Wanted: the output shaft of a small servo, with its gear. z 0 is the underside of its lower bearing.

- Lower bearing 5 × 8 × 2.5, inner ring on a fixed post. Upper bearing 6 × 10 × 2.5, outer ring fixed, from z 7.25.
- A sensor shaft rises through the post: 2 mm, with flats 1.4 mm apart up to z 5.25. It must follow without play and take no thrust.
- Driver: 12 teeth, module 0.5, shift +0.4, 20°, 9.2 mm away, z 0 to 3.9. Its 11.18 mm wheel turns above that. The output runs at half its speed.
- Horns: 25-tooth spline, 5.9 mm, z 10.85 to 14.65, with a 2.3 mm thread-forming screw.
- Fixed stop faces lie 1 mm beyond the axis, outside radius 5.15, z 4.35 to 7.25. Travel is 90° each way.
- The room is 13.1 mm wide.

Loads are 0.27 N m at stall and 50 N pushed down on the spline. 200,000 a year.

Shaft, wheel and stop are one acetal moulding, so no joint has to carry the 0.27 N m. The spline, bored for the horn screw, sees about 9 MPa in torsion.

Half speed gives 24 teeth, 12.84 mm across, which just fits the room. The lower bearing presses into the wheel's hollow underside on crush ribs; about 1.4 mm of rim remains under the teeth.

The 50 N push must go down through that bearing. The hub's 6.8 mm shoulder therefore stops 0.15 mm short of the upper bearing, whose inner ring slides on a 5.98 mm journal.

The sensor socket is parallel and 2.1 mm deeper than the shaft reaches, so it passes no thrust. Four slim ribs grip the flats by 0.02 mm and take out the play.

A lug 2 mm wide reaches to radius 6.2 on top of the wheel. Its flank is 1 mm off centre, so it meets the stop faces at 90°. The screw hole is 2 mm wide and 6 mm deep.

The part in build123d (millimetres):

```python
"""Output gear."""

from collections import namedtuple
from math import acos, cos, pi, radians, sin, tan
from build123d import *

DRAFT = 0.5
EDGE = 0.2  # radius of the moulded edges
LEAD_IN = 0.3
PLAY = 0.05  # round lips and in seats that locate
SNUG = 0.02  # in the seats that set the centre distances
TOP_Z = 29.2
Gear = namedtuple("Gear", "module teeth shift tip root foot")  # the last three are diameters; the round root ends at the foot
OUTPUT_WHEEL = Gear(0.5, 24, 0.03, 12.84, 10.9, 11.35)
PRESSURE_ANGLE, BACKLASH = 20, 0.02  # the backlash comes off the teeth of each gear
DECK_Z, DECK_T, PAD_H = 14.6, 1, 0.2
DECK_TOP = DECK_Z + DECK_T
WHEEL_1_FACE = 0.9
WHEEL_2_FACE = 1.5
OUTPUT_FACE = 3.5
THRUST_GAP = 0.05  # under each compound gear
WHEEL_GAP = 0.4
PAD_Z = DECK_TOP + PAD_H
GEAR_1_Z = PAD_Z + THRUST_GAP
GEAR_2_Z = GEAR_1_Z + WHEEL_1_FACE + WHEEL_GAP
GEAR_3_Z = OUTPUT_Z = GEAR_2_Z + WHEEL_2_FACE + WHEEL_GAP
SPLINE_TEETH, SPLINE_D, SPLINE_ROOT, SPLINE_TOP = 25, 5.9, 5.4, 33.7  # 25T servo spline
HORN_HOLE_D = 2
HORN_HOLE_DEPTH = 6  # for a 2.3 mm thread-forming horn screw
LUG_W = 2
LUG_R = 6.2
LUG_H = 2.9
UPPER_BEARING, LOWER_BEARING = (6, 10, 2.5), (5, 8, 2.5)  # MR106 and MR85ZZ: bore, outside, width
HUB_D = 6.8
UPPER_BEARING_Z, RING_T, RING_RELIEF = 26.3, 0.6, 0.1
OUTPUT_FLOAT = 0.15  # under the upper bearing: the lower one stands on its shoulder and takes a push
CRUSH_RIBS, CRUSH_RIB_D, BEARING_GRIP = 6, 0.6, 0.1  # the outer rings are pressed in on crush ribs, the inner ones slide on
SOCKET_END, SOCKET_RIB_D, SOCKET_RIB_X, SOCKET_GRIP = 26.4, 0.4, 0.8, 0.02  # four slim ribs slide on the potentiometer's flats without backlash
POT_SHAFT_D = 2
POT_FLATS = 1.4
ON_BASE = (Align.CENTER, Align.CENTER, Align.MIN)
SLOPE = tan(radians(DRAFT))


def tapered(sketch, root, tip):
    """The sketch drawn out from height root to height tip, narrowing by the draft."""
    solids, neutral = [], Plane((0, 0, root), z_dir=(0, 0, tip - root))
    for face in sketch.faces():
        with BuildPart(mode=Mode.PRIVATE) as prism:
            extrude(Pos(0, 0, root) * face, amount=abs(tip - root), dir=neutral.z_dir)
            draft(prism.faces().filter_by(Plane.XY, reverse=True), neutral, DRAFT)
        solids.append(prism.part)
    return solids


def rod(x, y, d, z0, z1):
    """An upright cylinder between two heights."""
    return Solid.make_cylinder(d / 2, abs(z1 - z0), Plane((x, y, min(z0, z1))))


def cone(x, y, d, root, tip):
    """A round boss or core pin, d across at height root, narrowing by the draft."""
    return Solid.make_cone(d / 2, d / 2 - SLOPE * abs(tip - root), abs(tip - root), Plane((x, y, root), z_dir=(0, 0, tip - root)))


def edges_at(builder, z):
    """The level edges at height z."""
    return builder.edges().filter_by(Plane.XY).filter_by_position(Axis.Z, z - 0.01, z + 0.01)


def polar(r, angle):
    return (r * cos(angle), r * sin(angle))


def gear_outline(gear, gap_first=False):
    """Involute teeth with round roots. A tooth points along +x; with gap_first, a gap faces -x instead."""
    module, teeth, shift = gear.module, gear.teeth, gear.shift
    alpha, pitch = radians(PRESSURE_ANGLE), 2 * pi / teeth
    base, root, foot, tip = module * teeth / 2 * cos(alpha), gear.root / 2, gear.foot / 2, gear.tip / 2
    start = max(base, foot)
    at_base = (pi / 2 + 2 * shift * tan(alpha) - BACKLASH / module) / teeth + tan(alpha) - alpha
    flank = [(r, at_base - tan(acos(base / r)) + acos(base / r)) for r in (start, (start + tip) / 2, tip)]
    with BuildSketch(mode=Mode.PRIVATE) as outline:
        with BuildLine():
            for k in range(teeth):
                a = k * pitch + (pi + pitch / 2 if gap_first else 0)
                rising, falling = ([polar(r, a + side * half) for r, half in flank] for side in (-1, 1))
                ThreePointArc(rising)
                Line(rising[-1], falling[-1])
                ThreePointArc(falling)
                if start > foot:
                    Line(rising[0], polar(foot, a - flank[0][1]))
                    Line(falling[0], polar(foot, a + flank[0][1]))
                ThreePointArc(polar(foot, a + flank[0][1]), polar(root, a + pitch / 2), polar(foot, a + pitch - flank[0][1]))
        make_face()
    return outline.sketch


def bearing_seat(x, bearing, z):
    """The room for an outer ring from height z up: crush ribs, a lead-in, and a relief over the inner ring."""
    _, outside, width = bearing
    with BuildPart(mode=Mode.PRIVATE) as seat:
        add(rod(0, 0, outside + PLAY, 0, width))
        with PolarLocations((outside - BEARING_GRIP + CRUSH_RIB_D) / 2, CRUSH_RIBS):
            Cylinder(CRUSH_RIB_D / 2, width, align=ON_BASE, mode=Mode.SUBTRACT)
        Cone(outside / 2 + EDGE, outside / 2 - 2 * PLAY, LEAD_IN, align=ON_BASE)
        add(rod(0, 0, outside - 2 * RING_T, width, width + RING_RELIEF))
    return Pos(x, 0, z) * seat.part


def sensor_socket():
    """The room for the potentiometer's flats: parallel, and deeper than the shaft reaches, so that it passes no thrust."""
    mouth = LOWER_BEARING[2] + RING_RELIEF
    with BuildPart(mode=Mode.PRIVATE) as socket:
        with BuildSketch(Plane.XY.offset(mouth)):
            Circle(POT_SHAFT_D / 2 + PLAY)
            Rectangle(2 * POT_SHAFT_D, POT_FLATS + 2 * PLAY, mode=Mode.INTERSECT)
            with GridLocations(SOCKET_RIB_X, POT_FLATS - SOCKET_GRIP + SOCKET_RIB_D, 2, 2):
                Circle(SOCKET_RIB_D / 2, mode=Mode.SUBTRACT)
        extrude(amount=SOCKET_END - OUTPUT_Z - mouth)
        with Locations((0, 0, mouth)):
            Cone(POT_SHAFT_D / 2 + LEAD_IN, POT_FLATS / 2 - PLAY, 2 * LEAD_IN, align=ON_BASE)
    return socket.part


shoulder, spline_from, top = UPPER_BEARING_Z - OUTPUT_FLOAT - OUTPUT_Z, TOP_Z - OUTPUT_Z - LEAD_IN, SPLINE_TOP - OUTPUT_Z
with BuildPart() as gear:
    # 25T spline, chamfered at its tip
    pitch = 2 * pi / SPLINE_TEETH
    tooth = ((SPLINE_ROOT, -0.42), (SPLINE_D, -0.12), (SPLINE_D, 0.12), (SPLINE_ROOT, 0.42))
    with BuildSketch(mode=Mode.PRIVATE) as spline:
        Polygon([polar(d / 2, (k + part) * pitch) for k in range(SPLINE_TEETH) for d, part in tooth], align=None)
    add(tapered(spline.sketch, spline_from, top))
    with BuildSketch(Plane.XZ):
        Polygon((SPLINE_ROOT / 2 - 2 * PLAY, top), (SPLINE_D / 2 + PLAY, top - 2 * LEAD_IN), (SPLINE_D / 2 + PLAY, top), align=None)
    revolve(axis=Axis.Z, mode=Mode.SUBTRACT)

    # Journal, hub, wheel and stop lug
    add(rod(0, 0, UPPER_BEARING[0] - SNUG, shoulder, spline_from))
    add(cone(0, 0, HUB_D + 2 * SLOPE * (shoulder - OUTPUT_FACE), OUTPUT_FACE, shoulder))
    extrude(gear_outline(OUTPUT_WHEEL), amount=OUTPUT_FACE)
    fillet(edges_at(gear, OUTPUT_FACE).filter_by(lambda edge: edge.is_closed), EDGE)
    with BuildSketch(Plane.XY.offset(OUTPUT_FACE)):
        Rectangle(LUG_R, LUG_W, align=(Align.MAX, Align.CENTER))
    extrude(amount=LUG_H)

    # Seat of the lower bearing, socket for the potentiometer's flats, hole for the horn screw
    add(bearing_seat(0, LOWER_BEARING, 0), mode=Mode.SUBTRACT)
    add(sensor_socket(), mode=Mode.SUBTRACT)
    add(cone(0, 0, HORN_HOLE_D, top, top - HORN_HOLE_DEPTH), mode=Mode.SUBTRACT)
    with Locations((0, 0, top - LEAD_IN)):
        Cone(HORN_HOLE_D / 2 - PLAY, HORN_HOLE_D / 2 + LEAD_IN, LEAD_IN, align=ON_BASE, mode=Mode.SUBTRACT)

result = gear.part
```
